Hair and grit creep up the shaft of a robot vacuum's side brush and into its gearcase. Stop them with a seal at the end of the case's nose.

The nose is nylon, about 11.9 mm across at its flat lower end, with a bore of 7.1 mm at the mouth. A 7 mm acetal shaft comes down through it and turns at 123 rpm. The brush's central boss, 10 mm across, turns with the shaft 1.3 mm below the nose. Around it the brush is hollow to a radius of 10 mm or more.

The drive has only 0.02 N m, so the seal must hardly drag. It runs dry for two years of daily use. We need 120,000 a year.

With 0.02 N m to spend, a rubber lip pressed on the shaft would take too large a share. The loose fibres of felt catch hair and grit and press only lightly on the shaft, and nothing needs a tight tolerance.

The washer is cut from 1 mm sheet on a steel-rule die. A hole of 7.1 mm, 0.05 mm from a centred shaft, would not seal: it is no tighter than the nose's own bore, and when the shaft shifts to one side there, a gap of 0.1 mm opens on the other, enough for a hair. The hole is therefore 6.6 mm, so that the felt touches the shaft all round. Soft felt stretched that little presses with some 0.05 MPa on 22 mm² of shaft, or 1.1 N; at a friction of 0.3 and a radius of 3.5 mm it drags 0.0012 N m, about 6% of what the drive has. The outside is 13.4 mm.

It is glued to the end of the nose and stands still. At 1 mm thick it leaves 0.3 mm above the turning boss, so the brush does not rub on it.

The part in build123d (millimetres):

```python
"""Felt washer."""

import math
from build123d import *

CUT = Mode.SUBTRACT
O = (0, 0)
DRAFT = 0.6
BRUSH_SHAFT = 7


def lean(height, angle=DRAFT):
    return height * math.tan(math.radians(angle))


def outline(points):
    """A polygon; a third number rounds that corner."""
    with BuildSketch() as sketch:
        Polygon(*[p[:2] for p in points], align=None)
        for x, y, r in (p for p in points if len(p) > 2 and p[2] > 0):
            fillet(sketch.vertices().sort_by_distance((x, y, 0))[0], r)
    return sketch.sketch


def turned(profile, at=O):
    """A closed profile (r, z) revolved about an upright axis."""
    with BuildPart() as body:
        revolve(Plane.XZ * outline(profile), Axis.Z)
    return body.part.moved(Location((*at[:2], 0)))


def post(at, d, z0, z1, taper=0, r=0):
    """A round boss or hole, d across at z0; r rounds its end at z1."""
    return turned([(0, z0), (d / 2, z0), (d / 2 - lean(abs(z1 - z0), taper), z1, r), (0, z1)], at)


with BuildPart() as washer:
    add(post(O, 13.4, 0, 1))
    add(post(O, BRUSH_SHAFT - 0.4, 0, 1), mode=CUT)  # the felt touches the shaft all round

result = washer.part
```
